In a dipping machine a small motor spins the sample above a beaker. This part holds the motor on an upright rod. The datum is the rod's axis; x points to the motor.

- Rod: 12.7 mm diameter. It has a dimple on the side away from the motor, for the tip of an M5 screw, level with the arm's mid-height. The arm must find that height and angle again after it has been moved.
- Motor: plain cylinder, 24 mm diameter, 66 mm long, axis parallel to the rod at x = 114.6 mm. It must be held without marking its case, and be replaceable.
- Load: about 3 N of motor and holder. If set too low, a rising beaker pushes up with 73 N, up to 25 mm beyond the motor's axis.
- Motor torque when stalled: 0.15 N·m.
- Splashes of salt baths; nothing may flake into them.
- 20 a year.

The collision sets the strength: 73 N at 114.6 + 25 mm is 10.2 N·m at the rod. I use 32 x 12 mm flat bar in 6061. Across the rod's bore 19.25 mm of width is left, a modulus of 462 mm³, so the stress is 22 MPa, about a tenth of yield.

The bar is sawn to length, and both bores are milled in one set-up so that their axes stay parallel. The rod's bore is 12.75 mm, for sliding. An M5 thread runs in from the heel along the arm's centre line, and its screw finds the dimple, which fixes height and angle together.

The motor sits in a 24 mm bore. A 1.5 mm slit runs from there through the toe, and an M4 screw across it, 20 mm beyond the motor's axis, closes the bore round the case without marking it. One half is drilled 4.5 mm, the other tapped.

Anodising protects it from the baths, and has no paint to flake.

The model, in build123d:

```python
"""Arm."""

import math
from build123d import *

SEATS = 8
SEAT_R = 79
PITCH_ANGLE = 360 / SEATS
NUDGE = 4  # degrees by which the platform that carries the beakers turns as it rises to the sample


def polar(r, angle, about=(0, 0)):
    return about[0] + r * math.cos(math.radians(angle)), about[1] + r * math.sin(math.radians(angle))


STAND_AT = (109, -159)
STAND_BORE = 12.75
STATION = polar(SEAT_R, -PITCH_ANGLE - NUDGE)
ARM_REACH = round(math.dist(STAND_AT, STATION), 1)
ARM_W = 32
ARM_T = 12
ARM_HEEL = 18
ARM_TOE = 28
PINCH_X = 20
SLIT = 1.5
MOTOR_D = 24
CLEAR = {3: 3.6, 4: 4.5, 5: 5.5, 6: 6.6}
X, Y, Z = Vector(1, 0, 0), Vector(0, 1, 0), Vector(0, 0, 1)
UP = (Align.CENTER, Align.CENTER, Align.MIN)
CUT = Mode.SUBTRACT


def at(origin, z=Z, x=None):
    """A place whose own z points along z."""
    return Location(Plane(origin, x_dir=x or (Y if abs(Vector(z).X) > 0.9 else X), z_dir=z))


def drum(d, z0, z1, centre=(0, 0), mode=Mode.ADD):
    with Locations((*centre, z0)):
        Cylinder(d / 2, z1 - z0, align=UP, mode=mode)


def block(xs, ys, zs, mode=Mode.ADD):
    with Locations((xs[0], ys[0], zs[0])):
        Box(xs[1] - xs[0], ys[1] - ys[0], zs[1] - zs[0], align=Align.MIN, mode=mode)


with BuildPart() as arm:
    block((-ARM_HEEL, ARM_REACH + ARM_TOE), (-ARM_W / 2, ARM_W / 2), (0, ARM_T))
    Hole(STAND_BORE / 2)
    with Locations((ARM_REACH, 0)):
        Hole(MOTOR_D / 2)
    block((ARM_REACH, ARM_REACH + ARM_TOE), (-SLIT / 2, SLIT / 2), (0, ARM_T), CUT)
    with Locations(at((0, 0, ARM_T / 2), -X)):
        drum(5, 0, ARM_HEEL, mode=CUT)
    with Locations(at((ARM_REACH + PINCH_X, 0, ARM_T / 2), -Y)):
        Hole(4 / 2)
        drum(CLEAR[4], 0, ARM_W, mode=CUT)

result = arm.part
```
